A drone's outer-rotor motor needs its fixed part: the piece that carries bearings and stator and stands on the arm's mount. Heights are from the mount's top face, on the motor's axis.

- Mount: four M6 screws from below at (±20, ±33), reaching 10 mm above the face. A 32.05 mm pocket, 2.1 mm deep, centres the motor.
- Two ball bearings, 32 mm outside and 9 mm wide, from -2 to 7 and from 37 to 46. They must stay tight when hot.
- Stator: 66 mm bore, from 19 to 47.
- Three motor leads go down past the mount's end at 42 mm radius, in a row 18 mm wide.
- The rotor's bell, 109 mm across, turns above 15.
- Cooling air must pass up to the windings.
- Lift 284 N; torque 9 N m steady, 14.3 N m peak.
- Ambient to 45 °C, wet.
- Yearly need: 80,000.

The bearings must line up with each other and with the stator, and the windings' heat must get away. One aluminium piece does both. A380 is die-cast near its shape, then the seats and the foot are turned and the screw holes tapped.

The bearings are pressed into 31.96 mm bores, 0.04 mm under size so that they stay tight as the aluminium grows. Each goes in from its own end onto a shoulder. The lower one stands 2 mm out of the foot and is itself the pilot in the mount's pocket.

The stator is bonded on a turned 66 mm seat and rests on a small ledge. Six ribs, 3.6 mm thick at the root, tie that seat to the bearing tube and carry torque and heat. Peak torque asks little of the screws: 14.3 N m / (4 × 0.0386 m) = 93 N each.

The 4 mm foot has local bosses for the M6 threads, six 7 mm holes and a notch for the leads. Cooling air enters round its 94 mm rim, below the bell. None comes through the six holes: the mount's top face covers them, and they only save about 2 g.

The model, in build123d:

```python
"""Motor base. Each bearing is pressed in from its own end, onto a shoulder.

z = 0 lies 24 mm below the mount's top face; the leads leave toward +x.
"""

import math
from collections import namedtuple
from build123d import *

def tan(degrees):
    return math.tan(math.radians(degrees))


def polar(radius, degrees):
    return radius * math.cos(math.radians(degrees)), radius * math.sin(math.radians(degrees))


def ring_of(radius, count, start=0):
    return [polar(radius, start + 360 * k / count) for k in range(count)]


def four(x, y):
    return [(x, y), (-x, y), (-x, -y), (x, -y)]


def rect(x0, x1, y0, y1, radius=0):
    return [(x0, y0, radius), (x1, y0, radius), (x1, y1, radius), (x0, y1, radius)]


DRAFT = 1.5
PITCH = {3: 0.5, 4: 0.7, 5: 0.8, 6: 1, 8: 1.25, 10: 1.5}  # ISO 261 coarse threads
FINE_PITCH = {8: 1}
UP = (0, 0, 1)
MOTOR_FOOT_Z = 24
MOTOR_SCREWS = four(20, 33)  # M6
BEARING_D = 32
BEARING_W = 9
BEARING_Z = (22, 61)  # the lower one stands out of the foot as its pilot
HUB_TOP = BEARING_Z[1] + BEARING_W
BEARING_SEAT = BEARING_D - 0.04
STATOR_BORE = 66
STATOR_Z = 43
STATOR_H = 28
STOCK = 0.5  # on machined faces of castings
FOOT_D, FOOT_TOP = 94, 28


def corners_of(points):
    """For each (x, y[, radius]): its place, the ways to its two neighbours, and its radius."""
    spots = [Vector(p[0], p[1]) for p in points]
    return [(c, (spots[k - 1] - c).normalized(), (spots[(k + 1) % len(spots)] - c).normalized(), p[2] if len(p) > 2 else 0)
            for k, (c, p) in enumerate(zip(spots, points))]


def sketch(points, plane=Plane.XY):
    """A polygon with rounded corners."""
    rounds = []
    for c, back, on, radius in corners_of(points):
        half = math.acos(max(-1, back.dot(on))) / 2
        reach = radius / math.tan(half)
        middle = c + (back + on).normalized() * (radius / math.sin(half) - radius) if radius else None
        rounds.append((c + back * reach, middle, c + on * reach))
    edges = []
    for k, (start, middle, end) in enumerate(rounds):
        edges.append(Edge.make_line(rounds[k - 1][2], start))
        if middle is not None:
            edges.append(Edge.make_three_point_arc(start, middle, end))
    return plane.location * Face(Wire(edges))


def inset(points, amount):
    """The same polygon with every side moved inward."""
    turn = math.copysign(1, sum(a[0] * b[1] - a[1] * b[0] for a, b in zip(points, [*points[1:], points[0]])))
    moved = []
    for c, back, on, radius in corners_of(points):
        sine = on.cross(back).Z * turn
        spot = c + (back + on) * (amount / sine)
        moved.append((spot.X, spot.Y, radius and max(radius - math.copysign(1, sine) * amount, 0.3)))
    return moved


def drafted(points, z0, z1, draft=DRAFT, plane=Plane.XY, mode=Mode.ADD, lean=(0, 0)):
    """Extrudes an outline from z0, narrowing toward z1; lean: how far it wanders in x and y for each mm."""
    far = [(x + lean[0] * (z1 - z0), y + lean[1] * (z1 - z0), r) for x, y, r in inset(points, abs(z1 - z0) * tan(draft))]
    return loft([sketch(points, plane.offset(z0)), sketch(far, plane.offset(z1))], ruled=True, mode=mode)


def boss(d, z0, z1, spots=((0, 0),), draft=DRAFT, plane=Plane.XY, mode=Mode.ADD):
    """Round bosses, d across at z0 and narrowing toward z1."""
    profile = [(0, z0), (d / 2, z0), (d / 2 - abs(z1 - z0) * tan(draft), z1), (0, z1)]
    one = Solid.revolve(sketch(profile, Plane.XZ), 360, Axis.Z)
    add([plane.location * Pos(x, y) * one for x, y in spots], mode=mode)


def core(d, z0, z1, spots=((0, 0),), draft=0, plane=Plane.XY):
    """Round holes, d across at z0."""
    boss(d, z0, z1, spots, draft, plane, Mode.SUBTRACT)


def turned(profile, mode=Mode.ADD):
    """Revolves (radius, z[, corner radius]) about Z."""
    return revolve(sketch(profile, Plane.XZ), Axis.Z, mode=mode)


Drilled = namedtuple("Drilled", "at along d depth kind", defaults=["plain"])  # kind: plain, tap, fine tap or ream
TAPS = {"tap": PITCH, "fine tap": FINE_PITCH}


def drill(holes):
    """Machined holes; a tapped one is drilled three pitches deeper than its thread."""
    tools = []
    for at, along, d, depth, kind in holes:
        profile = [(0, 0), (d / 2, 0), (d / 2, depth)]
        if kind in TAPS:
            pitch = TAPS[kind][d]
            profile += [((d - pitch) / 2, depth), ((d - pitch) / 2, depth + 3 * pitch)]
        radius, end = profile[-1]
        profile.append((0, end + radius / tan(59)))
        tools.append(seat(at, along) * Solid.revolve(sketch(profile, Plane.XZ), 360, Axis.Z))
    add(tools, mode=Mode.SUBTRACT)


def seat(at, out):
    """The place of a screw or pin whose head looks along out."""
    return Plane(at, z_dir=out).location


MOTOR_BASE_HOLES = [Drilled((x, y, MOTOR_FOOT_Z), UP, 6, 14, "tap") for x, y in MOTOR_SCREWS]


def motor_base_casting():
    """A foot with the bearing tube, the stator's seat and six ribs between them."""
    top = STATOR_Z + STATOR_H
    with BuildPart() as base:
        boss(FOOT_D + 2 * STOCK, FOOT_TOP, MOTOR_FOOT_Z - STOCK, draft=2)
        turned([(29.6, FOOT_TOP), (34.8, FOOT_TOP), (34.4, STATOR_Z + STOCK), (34, STATOR_Z + STOCK), (33.4, top), (30.6, top)])
        boss(39.5, FOOT_TOP, HUB_TOP, draft=1.2)
        for angle in range(0, 360, 60):
            drafted(rect(17, 32, -1.8, 1.8), FOOT_TOP, 62, plane=Plane.XY.rotated((0, 0, angle)))
        boss(11.5, FOOT_TOP, 35, MOTOR_SCREWS, draft=3)
        core(4.4, 35, FOOT_TOP + 0.2, MOTOR_SCREWS, draft=3)
        for mouth, shoulder in ((MOTOR_FOOT_Z - STOCK, BEARING_Z[0] + BEARING_W - STOCK), (HUB_TOP, BEARING_Z[1] + STOCK)):
            core(BEARING_D - 0.7, mouth, shoulder, draft=1.5)
        core(29.8, BEARING_Z[0] + BEARING_W - STOCK, BEARING_Z[1] + STOCK, draft=1)
        core(7, MOTOR_FOOT_Z - STOCK, FOOT_TOP, ring_of(24.7, 6, 30), draft=4)  # save weight; the mount covers them
        drafted(rect(36, 54, -11, 11, 2), MOTOR_FOOT_Z - STOCK, FOOT_TOP, draft=3, mode=Mode.SUBTRACT)  # phase leads
    return base.part


bore = BEARING_SEAT / 2
with BuildPart() as base:
    add(motor_base_casting())
    turned([(0, 20), (50, 20), (50, 30), (FOOT_D / 2, 30), (FOOT_D / 2, MOTOR_FOOT_Z), (bore + 0.5, MOTOR_FOOT_Z),
            (bore, MOTOR_FOOT_Z + 0.5), (bore, BEARING_Z[0] + BEARING_W), (0, BEARING_Z[0] + BEARING_W)], Mode.SUBTRACT)
    turned([(0, BEARING_Z[1]), (bore, BEARING_Z[1]), (bore, HUB_TOP - 0.5), (bore + 0.5, HUB_TOP), (0, HUB_TOP)], Mode.SUBTRACT)
    top = STATOR_Z + STATOR_H
    turned([(STATOR_BORE / 2, STATOR_Z, 0.4), (36, STATOR_Z), (36, top), (STATOR_BORE / 2 - 0.5, top), (STATOR_BORE / 2, top - 0.5)], Mode.SUBTRACT)
    drill(MOTOR_BASE_HOLES)

result = base.part
```
